This is the front half of the cover round a robot's base, and its bumper. x is forward from the drive axle, z up from the floor.

- The rear half meets it on the plane x -3. There its outside radius about the upright line x -3, y 0 is 217 mm at z 56, 0.055 mm less for each mm higher. Its 5 mm tongue lies 1.7 to 2.9 mm under the skin, from z 60 to z 146.
- Base plate: underside at z 34, M4 threads at x 199, y 0 and x 102, y ±152, reached from below. Its edge is cut back to 6 mm in front of each thread, 22 mm wide.
- The deck above starts at z 149. Leave 25 mm to the floor.
- The front casters swing out to 210 mm from x -3, about 17 degrees off centre, up to z 50.
- A depth camera looks out 35 degrees upward through an 84 x 20 x 1.5 mm pane centred at x 215, z 129. It sees 87 x 58 degrees. It is 90 x 25 x 25 mm, its front lies 5 mm behind the pane's outer face, and its outer lenses are 32 mm either side of the middle.

Stay within 255 mm of the axle's middle. It gets knocked and mopped. 4,000 a year.

Knocks, mopping and a double-curved skin suit moulded ABS. The wall is 3 mm, and the mould draws forward.

The bumper stands out 19 mm in front and fades toward the sides. It also makes room: about 17 mm of it remains at the casters. Without that, the rolled-in lower edge would lie near 195 mm, inside their 210 mm swing.

A brow carries the camera's pane in a 1.6 mm deep rebate, so it sits flush. The opening under it is 79 x 11 mm, wide enough for the camera's field.

Three ribbed lugs reach under the base plate. Their screw slots are open toward the rear, so they leave the mould without slides. At each end a rebate leaves the outer 1.5 mm of wall to cover the rear half's tongue.

The gate is under a small pad inside the lower edge, where it faces the floor.

The model, in CadQuery:

```python
"""Front skirt."""

import math
import cadquery as cq

WALL = 3
CORNER_R = WALL / 2  # where the walls of a moulding meet
GAP = 0.2  # between the skirt's two halves, which are parted upright at the side to leave their moulds
LAP_L = 5
LAP_REBATE = [(-1, 1.45), (LAP_L + 0.5, 1.6), (LAP_L + 0.5, 5), (-1, 5)]
SKIRT_LAP_Z = (60, 146)
SKIRT_TOP = 149
SKIRT_R, SKIRT_LEAN, SKIRT_FOOT, SKIRT_CURL = 217, 0.055, 25, 31  # the radius at the top of the curl, and its loss a mm of height
SKIRT_ANGLES = range(-90, 91, 10)
BASE_X = -3  # the axis of the skirt
BUMPER, BUMPER_Z = 19, (66, 87)
GATE_PAD = (2.8, 8, 2.5)  # inside the front skirt's lower edge: the gate is under it, and faces the floor
BOND = 0.1
FOOT_CAMERA_AT, FOOT_CAMERA_TILT = (215, 0, 129), 35
CAMERA_WINDOW, CAMERA_OPENING = (84, 20, 1.5), (79, 11)  # the opening clears the camera's field of 87 x 58 degrees
BROW_X = 190  # the rear of the camera's brow
PLATE_Z = 34
LUG_W = 14
LUG_SEAT = 6
CLEAR = {3: 3.4, 4: 4.5, 5: 5.5, 6: 6.6}
SIDES = (1, -1)


def looking(at, tilt):
    """A plane that faces forward, tilted up by so much; its x runs across the robot."""
    return cq.Plane(at, (0, 1, 0), (math.cos(math.radians(tilt)), 0, math.sin(math.radians(tilt))))


FOOT_PLANE = looking(FOOT_CAMERA_AT, FOOT_CAMERA_TILT)
FRONT_LUGS = [(199, 0), (102, 152), (102, -152)]


def skirt_radius(z):
    return SKIRT_R - SKIRT_LEAN * (z - SKIRT_FOOT - SKIRT_CURL)


def bumper(angle):
    """How far the bumper stands out at that angle from the front."""
    return BUMPER * max(math.cos(math.radians(angle)), 0) ** 2


def skirt_line(depth, bulge):
    """The skirt's upright section, so far under its outside, where the bumper stands out by bulge: the curl and the corners above it."""
    knee, tuck = SKIRT_FOOT + SKIRT_CURL, math.radians(66)
    radius = SKIRT_CURL / (math.sin(tuck)) - depth
    centre = SKIRT_R + bulge - depth - radius
    end = math.asin((SKIRT_CURL - 0.9 * depth) / radius)
    curl = [(centre + radius * math.cos(a), knee - radius * math.sin(a)) for a in (end, end / 2, 0)]
    drop = depth * bulge / 48
    return curl, [
        (skirt_radius(BUMPER_Z[0]) + bulge - depth, BUMPER_Z[0] - drop),
        (skirt_radius(BUMPER_Z[1]) - depth, BUMPER_Z[1] - drop),
        (skirt_radius(225) - depth, 225),
    ]


def upright(angle):
    """The plane through the robot's axis at that angle from the front."""
    c, s = math.cos(math.radians(angle)), math.sin(math.radians(angle))
    return cq.Plane((BASE_X, 0, 0), (c, s, 0), (s, -c, 0))


def skirt_section(angle):
    (curl, side), (curl2, side2) = skirt_line(0, bumper(angle)), skirt_line(WALL, bumper(angle))
    return (
        cq.Workplane(upright(angle))
        .moveTo(*curl[0])
        .threePointArc(curl[1], curl[2])
        .polyline([*side, *side2[::-1], curl2[2]], includeCurrent=True)
        .threePointArc(curl2[1], curl2[0])
        .close()
        .val()
    )


def skirt_wall():
    return cq.Workplane(obj=cq.Solid.makeLoft([skirt_section(a) for a in SKIRT_ANGLES]))


def room_section(angle):
    curl, side = skirt_line(WALL / 2, bumper(angle))
    return (
        cq.Workplane(upright(angle))
        .moveTo(*curl[0])
        .threePointArc(curl[1], curl[2])
        .polyline([*side, (5, side[-1][1]), (5, curl[0][1])], includeCurrent=True)
        .close()
        .val()
    )


def skirt_room():
    """The room inside a skirt, out to the middle of its wall."""
    return cq.Workplane(obj=cq.Solid.makeLoft([room_section(a) for a in SKIRT_ANGLES]))


def pad(plane, sizes):
    """A loft through rounded rectangles (height over the plane, width, height, radius, shift)."""
    sections = [
        cq.Sketch().rect(width, height).vertices().fillet(radius).moved(cq.Location((0, shift, over)))
        for over, width, height, radius, shift in sizes
    ]
    return cq.Workplane(plane).placeSketch(*sections).loft(ruled=True)


def fork_lug(x, y, z, length):
    """A drafted tab along x with two ribs and an open slot for an M4 screw; it grows from the wall in front of it."""
    lug = (
        cq.Workplane("YZ", origin=(x - 7, y, z + WALL / 2))
        .rect(LUG_W - 0.04 * 7, WALL - 0.02 * 11)
        .workplane(offset=length + 7)
        .rect(LUG_W + 0.04 * length, WALL + 0.02 * (length - 4))
        .loft()
    )
    for side in SIDES:
        rib = (
            cq.Workplane("YZ", origin=(x + LUG_SEAT, y + side * 5.5, z + WALL / 2))
            .rect(1.2 + 0.02 * LUG_SEAT, 1.2, centered=(True, False))
            .workplane(offset=length - LUG_SEAT)
            .rect(1.2 + 0.02 * length, 1.2 + 0.4 * (length - LUG_SEAT), centered=(True, False))
            .loft()
        )
        lug = lug.union(rib)
    r = CLEAR[4] / 2
    slot = (
        cq.Workplane("XY", origin=(x, y, z - 1))
        .moveTo(0, -r)
        .threePointArc((r, 0), (0, r))
        .lineTo(-8, r + 0.03 * 8)
        .lineTo(-8, -r - 0.03 * 8)
        .close()
        .extrude(WALL + 2)
    )
    return lug.cut(slot)


def opening(plane, depth, size, radius):
    """An opening in a sloping wall, from that depth outward. Its edge that lies in the mould's way is flared to the draw along x."""
    flare = plane.yDir.x / plane.zDir.x * 1.05
    return pad(plane, [
        (over - depth, size[0] + 0.06 * over, size[1] + abs(flare) * over, radius, flare * over / 2)
        for over in (0, depth + 2)
    ])


def skirt_lap(section, side, more=0):
    """A tongue or a rebate along the skirt's seam on that side. section: points (way past the seam, depth under the outside)."""
    heights = (SKIRT_LAP_Z[0] - more, SKIRT_LAP_Z[1] + more)
    return cq.Workplane(obj=cq.Solid.makeLoft([
        cq.Wire.makePolygon(
            [cq.Vector(BASE_X + past, side * (skirt_radius(z) - depth), z) for past, depth in section], close=True
        )
        for z in heights
    ]))


def camera_brow(depth):
    """The brow in the front skirt whose sloping face carries the camera's window."""
    rear = cq.Plane.named("YZ", (BROW_X, 0, 0))
    brow = pad(rear, [
        (0, 112 - 2 * depth, 56 - 2 * depth, 14 - depth, 119),
        (36, 96 - 2 * depth, 28 - 2 * depth, 12 - depth, 130),
    ])
    brow = brow.cut(cq.Workplane(FOOT_PLANE).workplane(offset=-depth).rect(300, 300).extrude(100))
    if depth == WALL:
        return brow.faces(cq.selectors.ParallelDirSelector(FOOT_PLANE.zDir)).edges().fillet(CORNER_R)
    return brow.cut(cq.Workplane("YZ", origin=(223.5 - depth, 0, 0)).rect(400, 400).extrude(50))


def brow_seam(body, depth):
    """The edges where the brow meets the skirt's wall, so far under the wall's outside."""
    def on_wall(edge):
        p = edge.positionAt(0.5)
        off = math.hypot(p.x - BASE_X, p.y) - skirt_radius(p.z) + depth
        return p.x > BROW_X and BUMPER_Z[1] + 3 < p.z < SKIRT_TOP - 1 and abs(off) < 0.2

    return body.edges().filter(on_wall)


def window_seat(plane):
    """The rebate for a camera's window, and the opening under it."""
    width, height, thickness = CAMERA_WINDOW
    return [
        opening(plane, thickness + BOND, (width + 0.4, height + 0.4), 6.2),
        opening(plane, WALL + BOND, CAMERA_OPENING, 4),
    ]


SKIRT_GATE = (BASE_X + skirt_line(0, BUMPER)[0][0][0] - GATE_PAD[0] / 2, 0, SKIRT_FOOT)

room = skirt_room()

skirt = skirt_wall().intersect(
    cq.Workplane(origin=(BASE_X + GAP / 2, 0, 0)).box(300, 600, SKIRT_TOP, centered=(False, True, False))
)
skirt = skirt.union(camera_brow(0).cut(room))
skirt = brow_seam(skirt, 0).fillet(CORNER_R)
skirt = skirt.cut(camera_brow(WALL))
skirt = brow_seam(skirt, WALL).fillet(CORNER_R)

for tool in [*window_seat(FOOT_PLANE), *(skirt_lap(LAP_REBATE, side, 0.5) for side in SIDES)]:
    skirt = skirt.cut(tool)

for x, y in FRONT_LUGS:
    skirt = skirt.union(fork_lug(x, y, PLATE_Z - WALL, 75).intersect(room))

skirt = skirt.union(
    cq.Workplane(origin=(SKIRT_GATE[0] + 0.1, 0, SKIRT_GATE[2])).box(*GATE_PAD, centered=(True, True, False))
)

result = skirt
```
